The electronics bay of a ducted quadcopter is open underneath and needs a removable floor that also carries the landing feet. Take the guard's lower edge as height 0 and the motors' midpoint as origin, y forward, in mm. M2 screws come from below at (±13.4, 62.5), (±20.6, -0.2) and (±10.1, -79). The ducts blow down through 67 mm bores centred at (±48.7, ±37.6), which must stay clear.

Six rubber feet with 2.4 mm pegs go at (±20, 62.8), (±29.5, 0) and (±16.8, -58), and bear the 3.1 N craft. Inside, a small board sits 2.8 up on screws at (±8, -72.6), with a button and buzzer at y -66, and a 10 x 16 mm receiver is taped down at y -45. A camera at y 65, a transmitter 13.2 mm wide at y 29.6 and a main board at y -11.6 all need air. 5,000 a year.

A thin floor with posts, ribs and many openings suits an injection moulding in PA6. The smooth underside lies in the cavity, and everything that stands up is in the core, so no slides are needed.

The sheet is 1.3 mm thick. Its edge is cut back to a radius of 33.9 mm round each motor, 0.4 mm outside the duct's bore, so it never stands in the jet.

Air comes in by three ways: six slots of 2 x 19.4 mm under the camera, a 13.8 x 23 mm window under the transmitter, and ten slots of 2 x 10 mm under the main board. Ribs 1.6 mm tall stiffen the floor round the window. Two more fence the receiver with 0.2 mm a side.

Two posts 2.8 mm tall take thread-forming screws for the small board. A 5 mm hole reaches its button, between two slots that let the buzzer be heard.

The model, in CadQuery:

```python
"""Bay shell. Closes the bay from below: grille under the camera, window under the transmitter, vents under the main board.

z = 0 is the ground under the feet; the guard's lower edge, the brief's height 0, is at z = 3.5 (GUARD_Z).
"""

import cadquery as cq

MOTOR_X, MOTOR_Y = 48.7, 37.6
MOTORS = [(MOTOR_X, MOTOR_Y), (MOTOR_X, -MOTOR_Y), (-MOTOR_X, -MOTOR_Y), (-MOTOR_X, MOTOR_Y)]
M2_CLEAR = 2.2
RAIL_X = 20.6
RAIL_Y = -20.7
RAIL_SPAN = 41
RAIL_FRONT = (RAIL_X, RAIL_Y + RAIL_SPAN / 2)
TAIL_SCREW = (10.1, -79)
FOOT_SCREW = (13.4, 62.5)
GUARD_Z = 3.5
SHELL_T, SHELL_RING_R = 1.3, 33.9
SHELL_Z = GUARD_Z - SHELL_T
SHELL = [(12.6, -81.8, 2.5), (12.8, -63.6, 2), (23, -61.8), (34, -12), (34, 12), (27, 68), (21, 67.3, 6), (14.5, 69.5, 4), (6, 75, 2)]
GRILLE_Y, GRILLE_L, GRILLE_PITCH, GRILLE_BAR = 58, 19.4, 3, 1
COOLING_WINDOW, BOOT_HOLE = (29.2, 13.8, 23), 5  # window: y, width, length
PADS = [(20, 62.8), (29.5, 0), (16.8, -58)]
PAD_NECK = 2.4
RECEIVER_Y, RECEIVER = -45, (10, 16, 3)
MAIN_Y = -11.6
FUNCTION_Z = 6.3
FUNCTION_SCREW = (8, -72.6)
SOUND_Y = -66


def both(half):
    """A right half outline and its mirror image."""
    return list(half) + [(-c[0], *c[1:]) for c in reversed(half)]


def pairs(*places):
    """Each place on the right, then on the left."""
    return [(side * p[0], *p[1:]) for p in places for side in (1, -1)]


def level(z, y=0):
    """The workplane of (x, y) at height z, its origin at y."""
    return cq.Workplane("XY", origin=(0, y, z))


shell = level(SHELL_Z).polyline([c[:2] for c in both(SHELL)]).close().extrude(SHELL_T)
for x, y, *radius in both(SHELL):
    if radius:
        corner = cq.selectors.NearestToPointSelector((x, y, SHELL_Z + SHELL_T / 2))
        shell = shell.edges(corner).fillet(radius[0])
shell = shell.cut(level(SHELL_Z).pushPoints(MOTORS).circle(SHELL_RING_R).extrude(SHELL_T))

grille = (
    level(SHELL_Z, GRILLE_Y)
    .rarray(GRILLE_PITCH, 1, 6, 1)
    .rect(GRILLE_PITCH - GRILLE_BAR, GRILLE_L)
    .extrude(SHELL_T)
    .edges("|Z")
    .fillet(0.4)
)
window = level(SHELL_Z, COOLING_WINDOW[0]).rect(*COOLING_WINDOW[1:]).extrude(SHELL_T).edges("|Z").fillet(0.8)
vents = level(SHELL_Z, MAIN_Y).rarray(4.5, 13, 5, 2).slot2D(10, 2, 90).extrude(SHELL_T)
# the way to the boot button, between two sound outlets
boot = level(SHELL_Z, SOUND_Y).circle(BOOT_HOLE / 2).extrude(SHELL_T)
sound = level(SHELL_Z, SOUND_Y).rarray(BOOT_HOLE + 4.2, 1, 2, 1).slot2D(7, 1.6, 90).extrude(SHELL_T)
screws = level(SHELL_Z).pushPoints(pairs(FOOT_SCREW, RAIL_FRONT, TAIL_SCREW)).circle(M2_CLEAR / 2).extrude(SHELL_T)
pads = level(SHELL_Z).pushPoints(pairs(*PADS)).circle(PAD_NECK / 2).extrude(SHELL_T)
for opening in (grille, window, vents, boot, sound, screws, pads):
    shell = shell.cut(opening)

# stiffening ribs, and the fence round the receiver
ribs = (
    level(GUARD_Z)
    .pushPoints([(0, 41.5), (0, 44.6), (0, 16.8)])
    .rect(21, 0.9)
    .extrude(1.6)
    .pushPoints([(0, 44.6)])
    .rect(0.9, 7.1)
    .extrude(1.6)
    .pushPoints(pairs((10.05, 42)))
    .rect(0.9, 34)
    .extrude(1.6)
)
fence = (
    level(GUARD_Z)
    .pushPoints(pairs((RECEIVER[0] / 2 + 0.65, RECEIVER_Y)))
    .rect(0.9, RECEIVER[1])
    .extrude(1.6)
)
shell = shell.union(ribs).union(fence)

for x, y in pairs(FUNCTION_SCREW):
    shell = shell.union(
        cq.Workplane(obj=cq.Solid.makeCone(2.3, 2.2, FUNCTION_Z - GUARD_Z, pnt=cq.Vector(x, y, GUARD_Z)))
    )
shell = shell.cut(level(SHELL_Z).pushPoints(pairs(FUNCTION_SCREW)).circle(0.8).extrude(FUNCTION_Z - SHELL_Z))

result = shell
```
